- Purpose: a raised mark along a robot's upper arm, on the side that faces the body when the arm isn't twisted, so that people can see its twist at a glance.
- Neighbour: a painted aluminium tube, 82 mm outside diameter. Datum: its upper end, z = 0, with z up along its axis.
- On that side the tube is plain down to z = -116.
- Above z = 0 another link turns against the tube, with a gap of 0.6 mm. Nothing may reach into it.
- The torso stays about 35 mm away from the mark while the arm hangs.
- It carries no load except touches and the odd knock, indoors.
- The tube should get no further holes.
- Quantity: 100 a year.

Since the tube may not be drilled, the strip is bonded on. Its back is a hollow curve of 82.05 mm diameter, which leaves room for a thin film of glue on the 82 mm tube.

It is 25 mm wide and stands 2.5 mm high, enough to catch the light and be felt. It starts 0.5 mm below the tube's end, so it stays out of the turning gap, and runs down to z = -82. Over the last 14 mm it slopes to a 0.8 mm edge, and its lower corners have a radius of 6 mm, so a sleeve or a cable doesn't catch there. The upper outer edge is chamfered by 0.8 mm.

Sintered PA12 gives the curved back and the slope without a tool, and takes the same white paint as the arm.

The part in build123d (millimetres):

```python
"""Arm strip."""

import math
from functools import cache
from build123d import *

GLUE_GAP = 0.05
ARM_D = 82
ARM_STRIP, ARM_STRIP_TAPER = (25, 82, 2.5), 14  # width, length and height of the raised strip on its inner side


def chamfered(profile):
    """The corners (radius, z) of a profile of (diameter, z) or (diameter, z, chamfer)."""
    points, out = [Vector(p[0] / 2, p[1]) for p in profile], []
    for k, (p, row) in enumerate(zip(points, profile)):
        ways = [(q - p).normalized() * row[2] for q in (points[k - 1], points[(k + 1) % len(points)])] if len(row) > 2 else [Vector()]
        out += [(round((p + w).X, 4), round((p + w).Y, 4)) for w in ways]
    return out


def half_section(profile):
    return Face(Wire.make_polygon([(r, 0, z) for r, z in chamfered(profile)]))


def outline(points, radius=0.0):
    """A polygon in the xy plane; radius rounds all corners, or each by its own."""
    radii = radius if isinstance(radius, (list, tuple)) else [radius] * len(points)
    corners, stops = [Vector(*p) for p in points], []
    for k, (p, r) in enumerate(zip(corners, radii)):
        u, v = ((q - p).normalized() for q in (corners[k - 1], corners[(k + 1) % len(corners)]))
        half = math.radians(u.get_angle(v)) / 2
        stops.append([p + u * (r / math.tan(half)), p + (u + v).normalized() * (r / math.sin(half) - r), p + v * (r / math.tan(half))] if r else [p])
    edges = []
    for here, there in zip(stops, stops[1:] + stops[:1]):
        edges += [Edge.make_three_point_arc(*here)] if len(here) > 1 else []
        edges += [Edge.make_line(here[-1], there[0])] if (here[-1] - there[0]).length > 1e-6 else []
    return Face(Wire(edges))


def rectangle(w, h, radius=0.0, at=(0, 0)):
    return outline([(at[0] + sx * w / 2, at[1] + sy * h / 2) for sx, sy in ((1, -1), (1, 1), (-1, 1), (-1, -1))], radius)


def along_x(face, x0, x1):
    """A prism from an outline in (y, z)."""
    return Solid.extrude(Plane.YZ.offset(x0) * face, (x1 - x0, 0, 0))


def keep(tool):
    add(tool, mode=Mode.INTERSECT)


@cache
def make_arm_strip():
    (w, length, h), inner = ARM_STRIP, ARM_D + GLUE_GAP
    with BuildPart() as strip:
        revolve(half_section([(inner, -0.5), (ARM_D + 2 * h, -0.5, 0.8), (ARM_D + 2 * h, ARM_STRIP_TAPER - length), (inner + 1.6, -length), (inner, -length)]), Axis.Z)
        keep(along_x(rectangle(w, length + 5, (6, 0, 0, 6), (0, 2.5 - length / 2)), 0, ARM_D))
    return strip.part


result = make_arm_strip()
```
